A crawler's camera head is split in a plane through its tilt axis. This is the middle piece, from that seam forward to the bezel.

From the tilt axis, x sideways, z up, depth forward of the seam:
- Servo, half in this piece: body x -10.2 to 12.5, z -6.1 to 16.7, depth to 6.1. Ears at x 5.7 to 8.2, z -10.9 to 21.5. An 11.6 mm collar on the axis and a 5.6 mm gear cover at z 6.6 reach x 16.5.
- Bearing, 10 across, at x -15.5 to -11.5, half in this piece.
- Camera's driver board, on top of the servo and half in this piece: x -9 to 5, z 16.7 to 19.3, depth to 6.
- Lamp board 29.5 square, 5 mm corners, 1 thick, centred at z 6.5, its front at depth 14.6. Camera, 14 square, behind it, its back at depth 7.5, with a foam pad between it and the servo.
- Bezel screws (1.4 mm) at x ±8.4, z 6.5 ±16.8; back screws at x ±12, z 6.5 ±14.8.
- The camera's flat cable, 6.4 wide, and two lamp leads leave at the top. The servo's lead, three wires, leaves at the bottom at x -6.2, in the seam.
- Fork arms at x ±17; deck 22.5 below.
- Knocks of 50 N sideways. 100 a year.

So much has to nest in 14.6 mm of depth that the shell is mostly pockets. I print it in PETG, solid, in 0.12 mm layers, standing on the seam, so the pockets for board and camera open upward.

The outline is 33 x 37.5 with 7 mm corners. That leaves 0.5 mm to each fork arm, and the side walls are 2.75 mm beside the camera's room.

Servo and bearing lie half in this piece, with 0.2 mm play round the servo, so both are simply laid in before the back closes. Collar and gear cover share one window in the side wall. The lamp board drops into a recess 1 mm deep and lies flush for the bezel to trap.

A slot 14 x 3 in the top passes the flat cable. Its front corners are cut off to shorten the bridge that the printer must span. A 4 mm hole beside it takes the lamp leads. Screws bite in 1.1 mm holes, four from each face.

CAD program (build123d, mm):

```python
"""Head shell. The origin is on the tilt axis, in the seam; forward is toward -y, so a depth of 14.6 is y = -14.6."""

from functools import cache
from build123d import *

PLAY = 0.2
SLIP = 0.3
HEAD_W, HEAD_H, HEAD_R, HEAD_MID = 33, 37.5, 7, 6.5
HEAD_TOP = HEAD_MID + HEAD_H / 2
SHELL_T = 14.6
RING_D = 13.4
RING_W = 1
RING_DEPTH = 0.5
BEZEL_SCREWS = [(sx * 8.4, HEAD_MID + sz * 16.8) for sx in (-1, 1) for sz in (-1, 1)]
BACK_SCREWS = [(sx * 12, HEAD_MID + sz * 14.8) for sx in (-1, 1) for sz in (-1, 1)]
TINY_PILOT = 1.1
SIDE_HOLE_Y, SIDE_HOLE_Z, SIDE_HOLE_PITCH, SIDE_HOLE_D = -10, 3.5, 5, 2.5
LAMP_SIZE = 29.5
LAMP_R = 5
LAMP_T = 1
LAMP_PADS = [(11.5, 11), (11.5, 7.4)]
RIBBON_FRONT = -8.2
RIBBON_SLOT_W, RIBBON_SLOT_L = 14, 3
LAMP_LEAD_Y = -9.2
SERVO_L, SERVO_W, SERVO_AXIS, SERVO_FOOT, SERVO_TOP, SERVO_COLLAR = 22.8, 12.2, 6.1, -10.2, 12.5, 11.6  # micro servo
SERVO_EARS = 32.3
SERVO_EAR_X = 5.7
SERVO_EAR_T = 2.5
SERVO_LEAD_X = -6.2
SERVO_GEAR_D, SERVO_GEAR_Z = 5.6, 6.6  # the gear cover beside the collar, and as high as it
SERVO_MID = SERVO_L / 2 - SERVO_AXIS
PIN_BEARING_X = -15.5
PIN_BEARING_D = 10
PIN_BEARING_W = 4
DRIVER_POCKET = 9.4


def at_y(y):
    """The plane at y, with x and z as its axes. It extrudes toward the front."""
    return Plane.XZ.offset(-y)


def at_x(x):
    """The plane at x, with y and z as its axes."""
    return Plane.YZ.offset(x)


def discs(plane, points, d):
    with BuildSketch(plane) as sketch:
        with Locations(*points):
            Circle(d / 2)
    return sketch.sketch


def panel(plane, x0, x1, y0, y1):
    with BuildSketch(plane) as sketch:
        with Locations(((x0 + x1) / 2, (y0 + y1) / 2)):
            Rectangle(abs(x1 - x0), abs(y1 - y0))
    return sketch.sketch


def head_outline(plane):
    with BuildSketch(plane) as sketch:
        with Locations((0, HEAD_MID)):
            RectangleRounded(HEAD_W, HEAD_H, HEAD_R)
    return sketch.sketch


@cache
def servo_room():
    """What the two shells leave free about their seam: for the servo, the bearing, the camera's driver and the leads."""
    top, end = SERVO_L - SERVO_AXIS + PLAY, HEAD_W / 2
    with BuildPart() as room:
        with BuildSketch(at_y(SERVO_W / 2)):  # this plane is the floor in the back, onto which the camera's foam pad presses the servo
            add(panel(Plane.XY, SERVO_FOOT - PLAY, SERVO_TOP + PLAY, -SERVO_AXIS - PLAY, top))
            add(panel(Plane.XY, SERVO_EAR_X - PLAY, SERVO_EAR_X + SERVO_EAR_T + PLAY, SERVO_MID - SERVO_EARS / 2 - PLAY, SERVO_MID + SERVO_EARS / 2 + PLAY))
            add(panel(Plane.XY, -DRIVER_POCKET, SERVO_EAR_X, top, top + 4.75))
            add(panel(Plane.XY, SERVO_LEAD_X - 2.4, SERVO_LEAD_X + 2.4, HEAD_TOP - HEAD_H, 0))
        extrude(amount=SERVO_W + PLAY)
        extrude(discs(at_x(SERVO_TOP), [(0, 0)], SERVO_COLLAR + SLIP), amount=end - SERVO_TOP)
        with BuildSketch(at_x(SERVO_TOP)):  # collar and gear cover stand in one window in the side wall
            with Locations((0, SERVO_GEAR_Z / 2)):
                SlotCenterToCenter(SERVO_GEAR_Z, SERVO_GEAR_D + 2 * PLAY, rotation=90)
        extrude(amount=end - SERVO_TOP)
        extrude(discs(at_x(PIN_BEARING_X - PLAY / 2), [(0, 0)], PIN_BEARING_D + PLAY), amount=PIN_BEARING_W + PLAY)
        extrude(discs(at_x(-end), [(0, 0)], 7), amount=end + SERVO_FOOT)
    return room.part


def pivot_groove():
    """The ring round the pivot on the pin's side, half in each shell."""
    with BuildSketch(at_x(-HEAD_W / 2)) as groove:
        Circle(RING_D / 2)
        Circle(RING_D / 2 - RING_W, mode=Mode.SUBTRACT)
    return groove.sketch


def ribbon_slot(y):
    """In the head's top. Its front corners are cut off to shorten the printed bridge"""
    with BuildSketch(Plane.XY.offset(HEAD_TOP)) as slot:
        with Locations((0, y)):
            Rectangle(RIBBON_SLOT_W, RIBBON_SLOT_L)
        chamfer(slot.vertices().group_by(Axis.Y)[0], 2.5)
    return slot.sketch


board = LAMP_T - SHELL_T
with BuildPart() as shell:
    extrude(head_outline(Plane.XZ), amount=SHELL_T)
    add(servo_room(), mode=Mode.SUBTRACT)
    extrude(pivot_groove(), amount=RING_DEPTH, mode=Mode.SUBTRACT)
    for size, y in ((LAMP_SIZE + 2 * PLAY, board), (LAMP_SIZE - 2, -SERVO_W / 2 - PLAY)):
        with BuildSketch(at_y(y)):
            with Locations((0, HEAD_MID)):
                RectangleRounded(size, size, LAMP_R + (size - LAMP_SIZE) / 2)
        extrude(amount=SHELL_T + y, mode=Mode.SUBTRACT)
    with BuildSketch(at_x(-DRIVER_POCKET)):  # a ramp over the driver's pocket, which prints without support
        y, z = -SERVO_W / 2 - PLAY, HEAD_MID + LAMP_SIZE / 2 - 1
        Polygon((y, z), (y, z + 1.4), (y - 1.6, z), align=None)
    extrude(amount=DRIVER_POCKET + SERVO_EAR_X + SERVO_EAR_T + PLAY, dir=(1, 0, 0), mode=Mode.SUBTRACT)
    extrude(ribbon_slot(RIBBON_FRONT), amount=-8, mode=Mode.SUBTRACT)
    extrude(discs(Plane.XY.offset(HEAD_TOP), [(LAMP_PADS[0][0], LAMP_LEAD_Y)], 4), amount=-8, mode=Mode.SUBTRACT)
    holes = [(SIDE_HOLE_Y, SIDE_HOLE_Z + (k - 1.5) * SIDE_HOLE_PITCH) for k in range(4)]
    extrude(discs(Plane.YZ, holes, SIDE_HOLE_D), amount=HEAD_W / 2, both=True, mode=Mode.SUBTRACT)
    extrude(discs(at_y(-SHELL_T), BEZEL_SCREWS, TINY_PILOT), amount=-4.5, mode=Mode.SUBTRACT)
    extrude(discs(Plane.XZ, BACK_SCREWS, TINY_PILOT), amount=5.2, mode=Mode.SUBTRACT)

result = shell.part
```
